- Hinge pin for the folding arm of a spraying drone. It goes in from above and must come out for service.
- Datum: the hinge's middle, along the pin's axis.
- Runs in four 8 mm bushes: the arm's, centred at ±27.5 mm, and the bracket's, at ±35.7 mm. The outer bushes' flanges end at ±40 mm.
- It must not turn in the bracket. Two M3 cap screws stand in the upper face, at 39 mm; their heads are 5.5 mm across and 3 mm high, 7.5 mm to either side of the axis and 7.5 mm in front of it.
- The arm bends the hinge with 220 N m at twice hover thrust; latch and stop press up to 3 kN across the pin, shared by its two ends.
- Wet with crop chemicals, seldom greased.
- Yearly need: 8,000.

The bushes fix the diameter, so the question is whether 8 mm is strong enough. Each bracket bush takes 220 N m / 71.4 mm = 3.1 kN, plus up to 1.5 kN from latch and stop, 8.2 mm outside the arm's bush. That bends the pin with at most 38 N m: about 830 MPa at the lower end, where it is drilled. Stainless 420 hardened to 40 HRC yields at about 1,000 MPa and resists the spray. A 6 mm pin would see 1,800 MPa even if it weren't drilled.

It is turned, with the shank at 7.96 mm to run freely in the bushes. The head is 18.5 mm wide and only 2 mm thick. Two round notches of 6.35 mm in its rim fit round the screw heads and stop it turning.

The shank is 80.5 mm long, half a millimetre more than the stack of 80. An M5 screw in its end therefore tightens on the pin and not on the bushes.

CAD program (build123d, mm):

```python
"""Pivot pin, upright. z = 0 is the underside of its head, 40 mm above the hinge's middle."""

from math import radians, tan
from build123d import *

PITCH = {3: 0.5, 4: 0.7, 5: 0.8, 6: 1.0}
PIVOT_D = 8
PIN_PLAY = 0.04
PIN_HEAD = 2
BUSH_T = 1
JAW_OUT = 39
KEY_SCREWS = ((-7.5, -7.5), (7.5, -7.5))
KEY_NOTCH = 6.35


def peg(at, way, d, length, draft=0.0):
    """A pin, boss or hole from a point along a direction; draft narrows it on the way."""
    plane = Plane(origin=at, z_dir=way)
    if draft:
        return Solid.make_cone(d / 2, d / 2 - length * tan(radians(draft)), length, plane)
    return Solid.make_cylinder(d / 2, length, plane)


def turned(profile, on=Plane.XY):
    """A profile of (radius, height) revolved about the plane's normal."""
    return on * Solid.revolve(Face(Wire.make_polygon([(r, 0, z) for r, z in profile])), 360, Axis.Z)


UP = Vector(0, 0, 1)


def sleeve_pin(d, length, head, thread, depth):
    """A headed pin, head on z = 0, tapped in its far end."""
    r = (d - PIN_PLAY) / 2
    with BuildPart() as pin:
        add(turned([(0, PIN_HEAD), (head / 2 - 0.5, PIN_HEAD), (head / 2, PIN_HEAD - 0.5), (head / 2, 0), (r, 0), (r, 0.4 - length), (r - 0.4, -length), (0, -length)]))
        add(peg((0, 0, -length), UP, thread, depth), mode=Mode.SUBTRACT)
        add(peg((0, 0, -length), UP, thread - PITCH[thread], depth + 3), mode=Mode.SUBTRACT)
    return pin.part


PIVOT_PIN = dict(d=PIVOT_D, length=2 * (JAW_OUT + BUSH_T) + 0.5, head=18.5, thread=5, depth=10)

with BuildPart() as pin:
    add(sleeve_pin(**PIVOT_PIN))
    with Locations(KEY_SCREWS):
        Hole(KEY_NOTCH / 2)

result = pin.part
```
